- Fixed foot of a panning sensor head on a classroom robot. The servo hangs above it, shaft down; its horn is held here and its case turns with the head.
- Datum: pan axis, z = 0 on top of four M3 posts at x = −13 and +19, y = ±14. The posts are 10 high, over a deck.
- Horn: two arms along y, 20 overall, 4.6 wide, 1.5 thick, hub 7.2 across, screw holes at y = ±7.6. It lies on its flat face.
- The servo's case turns 8.2 above that face; a bump under it sweeps a radius of 9.4.
- The horn's centre screw, with a 4 mm head, is driven from below before the head goes on the car.
- Stall torque 0.15 N m, either way.
- Keep fingers and leads out of the joint.
- 20,000 a year.

The base must hold the horn against 0.15 N m, which is 0.15 / 0.0152 = 10 N at each of its two screws. ABS is enough for that, and at this volume it is injection moulded, with all features drawn straight up or down.

A plate of 38 x 34 x 3 covers the four posts. The horn lies at z = 3.9 in a pocket 1 deep with 0.1 play, so the walls share the torque with the screws. I use 2.2 x 6.5 tapping screws. Past the horn they go 5.0 deep, more than the 3.9 of plastic there, so two bosses run 2 below the plate and bury the points.

A 5 mm hole in the middle passes the centre screw's head.

The ring round the joint is 10.6 in inner radius at its top, clear of the 9.4 sweep. It ends at z = 10.9, which leaves a gap of only 1.2 under the turning case.

CAD program (build123d, mm):

```python
"""Head base."""

import math
from build123d import *
from build123d.topology import topo_explore_connected_faces

DOWN = (Align.CENTER, Align.CENTER, Align.MAX)
SIDES = (-1, 1)  # left, right
DRAFT = 1
SLOPE = math.tan(math.radians(DRAFT))
M3_HOLE = 3.2
PILOT = 1.7
PAN_X = -39
BASE_OFFSET, BASE_L, BASE_W, BASE_T, BASE_HOLES = 3, 38, 34, 3, (32, 28)
RING_R, RING_WALL, RING_H = 12.2, 1.6, 10.9
HORN_SEAT = 3.9
HORN_REACH = 10
HORN_W = 4.6
HORN_HUB_R = 3.6
HORN_SCREW_Y = 7.6
HORN_BOSS = 2
BASE_POSTS = [(PAN_X + BASE_OFFSET + a * BASE_HOLES[0] / 2, b * BASE_HOLES[1] / 2) for a in SIDES for b in SIDES]


def inside_corners(part, low, high=None):
    """The hollow edges that lie at one height, or between two."""
    edges = part.edges().filter_by_position(Axis.Z, low - 0.01, (low if high is None else high) + 0.01)
    return [edge for edge in edges if len(topo_explore_connected_faces(edge)) == 2 and edge.is_interior]


def horn_outline(play=0.0):
    with BuildSketch() as outline:
        SlotOverall(2 * HORN_REACH + 2 * play, HORN_W + 2 * play, rotation=90)
        Circle(HORN_HUB_R + play)
    return outline.sketch


pocket = horn_outline(0.1)
with BuildPart() as base:
    with BuildSketch():
        with Locations((BASE_OFFSET, 0)):
            RectangleRounded(BASE_L, BASE_W, 3)
    extrude(amount=BASE_T, taper=DRAFT)
    fillet(base.edges().group_by(Axis.Z)[-1], 0.6)
    with BuildSketch(Plane.XZ):
        lean = (RING_H - BASE_T) * SLOPE
        Polygon((RING_R - RING_WALL - lean, BASE_T), (RING_R + lean, BASE_T), (RING_R, RING_H), (RING_R - RING_WALL, RING_H), align=None)
    revolve(axis=Axis.Z)
    fillet(inside_corners(base.part, BASE_T), 0.6)
    with BuildSketch(Plane.XY.offset(BASE_T)):  # seat and side walls that key the horn
        Rectangle(HORN_W + 2.8, 2 * RING_R)
        Circle(HORN_HUB_R + 1.4)
        Circle(RING_R - RING_WALL / 2, mode=Mode.INTERSECT)
    extrude(amount=HORN_SEAT + 1 - BASE_T)
    extrude(Plane.XY.offset(HORN_SEAT) * pocket, amount=1, mode=Mode.SUBTRACT)
    with Locations((0, -HORN_SCREW_Y), (0, HORN_SCREW_Y)):  # bosses that bury the screws' points
        Cone(2.3, 2.4, HORN_BOSS, align=DOWN)
    with Locations((0, 0, HORN_SEAT)):
        Hole(2.5, HORN_SEAT)
        with Locations((0, -HORN_SCREW_Y), (0, HORN_SCREW_Y)):
            Hole(PILOT / 2, HORN_SEAT + HORN_BOSS)
    with Locations(*[(x - PAN_X, y, BASE_T) for x, y in BASE_POSTS]):
        Hole(M3_HOLE / 2, BASE_T)

result = base.part
```
